The upper arm of a prosthesis wearer rests in a hard half-round shell behind the elbow, and needs a lining. Distances are from the elbow axis, toward the shoulder.

The shell's inner radius is 34.5 mm, about an axis 1 mm above the elbow's. It ends at 102.4 mm. Its front edge lies at 32.5 mm at the bottom, to clear the point of the elbow, and at about 12 mm at the sides. The arm is about 200 mm round.

A 38 mm strap, centred at 68 mm, enters through slots in the shell 36° either side of the bottom and crosses inside, under the arm. Two 1.5 mm wires cross the shell in a groove at 97.6 mm and must be covered.

When the elbow reaches its straight stop, the shell is turned against the arm with up to 2.2 N m. Expect sweat all day. We build 40 a year.

A 3 mm foam sheet brings the shell's radius down to 31.5 mm, or 198 mm round, which suits a 200 mm arm. It is cut flat, bent in and glued. The foam must be closed-cell: an open one would soak up the day's sweat and hold it against the skin.

It covers 88° to each side of the bottom, nearly the whole half-round, so that the turning load from the stop spreads over as much arm as there is. The rear edge lies at 101 mm, just inside the shell's end, and so covers the wires in their groove. The front edge follows the shell: 33 mm at the bottom, then curving forward to 14 mm at the sides, which leaves the point of the elbow free.

Two windows, 40 mm long and spanning 25° to 41° from the bottom, let the strap through. It needs that much because it crosses the foam's thickness at a slant. Each window is 1 mm longer than the webbing at either end, so the strap doesn't drag on the foam.

The part in build123d (millimetres):

```python
"""Cuff pad. The origin is on the elbow axis, with z up; the shoulder lies toward -x, so distances toward it are negative here."""

import math
from bisect import bisect
from build123d import *

ARM_IN = 34.5
PAD_T = 3
CUFF_R = ARM_IN
CUFF_Z = 1
CUFF_PAD = [(0, -33), (30, -33), (42, -30), (52, -25), (62, -18), (72, -14), (88, -14)]
PAD_SLOT = (25, 41)  # degrees from the bottom
CUFF_STRAP_W = 38
CUFF_STRAP_X = -68


def between(rows, x):
    """The row at x, on curves that pass through the given rows and never overshoot them."""
    rates = [[(v - u) / (b[0] - a[0]) for u, v in zip(a, b)] for a, b in zip(rows, rows[1:])]
    slopes = [rates[0], *([2 * p * q / (p + q) if p * q > 0 else 0 for p, q in zip(a, b)] for a, b in zip(rates, rates[1:])), rates[-1]]
    k = min(max(bisect([r[0] for r in rows], x) - 1, 0), len(rows) - 2)
    h = rows[k + 1][0] - rows[k][0]
    t = (x - rows[k][0]) / h
    return [(1 + 2 * t) * (1 - t) ** 2 * a + t * (1 - t) ** 2 * h * p + t * t * (3 - 2 * t) * b + t * t * (t - 1) * h * q for a, b, p, q in zip(rows[k], rows[k + 1], slopes[k], slopes[k + 1])]


def steps(start, end, count):
    return [start + (end - start) * k / count for k in range(count + 1)]


def round_the_arm(x, angle, radius, centre):
    """A point at an angle from the bottom of a shell, toward +y."""
    return Vector(x, radius * math.sin(math.radians(angle)), centre - radius * math.cos(math.radians(angle)))


def along_the_limb(angle, centre):
    """The plane through a shell's axis at that angle: x along the limb, y the radius."""
    return Plane((0, 0, centre), x_dir=(1, 0, 0), z_dir=round_the_arm(0, angle + 90, 1, 0))


def curved_sheet(edge, end, radius, centre, thickness=PAD_T):
    """A sheet that lies round the limb, from its shaped edge to a straight end."""
    hoops = [[round_the_arm(x, a, r, centre) for x, r in ((start, radius), (end, radius), (end, radius - thickness), (start, radius - thickness))]
             for a in steps(-edge[-1][0], edge[-1][0], 48) for start in [between(edge, abs(a))[1]]]
    return Solid.make_loft([Wire.make_polygon(hoop) for hoop in hoops])


def sector(outline, angle, arc, centre):
    """An outline of x and radius, turned through an arc round a shell's axis; its middle lies at that angle from the bottom."""
    with BuildPart() as tool:
        with BuildSketch(along_the_limb(angle - arc / 2, centre)):
            Polygon(*outline, align=None)
        revolve(axis=Axis((0, 0, centre), (1, 0, 0)), revolution_arc=arc)
    return tool.part


def pad_window(x0, x1, angles, radius, centre):
    return sector([(x0, radius - PAD_T - 1), (x1, radius - PAD_T - 1), (x1, radius + 1), (x0, radius + 1)], sum(angles) / 2, angles[1] - angles[0], centre)


CUFF_PAD_R, CUFF_PAD_END = CUFF_R - 0.02, -101
CUFF_PAD_WINDOWS = [(CUFF_STRAP_X - CUFF_STRAP_W / 2 - 1, CUFF_STRAP_X + CUFF_STRAP_W / 2 + 1, angles) for angles in (PAD_SLOT, (-PAD_SLOT[1], -PAD_SLOT[0]))]

with BuildPart() as foam:
    add(curved_sheet(CUFF_PAD, CUFF_PAD_END, CUFF_PAD_R, CUFF_Z))
    for window in CUFF_PAD_WINDOWS:
        add(pad_window(*window, CUFF_R, CUFF_Z), mode=Mode.SUBTRACT)

result = foam.part
```
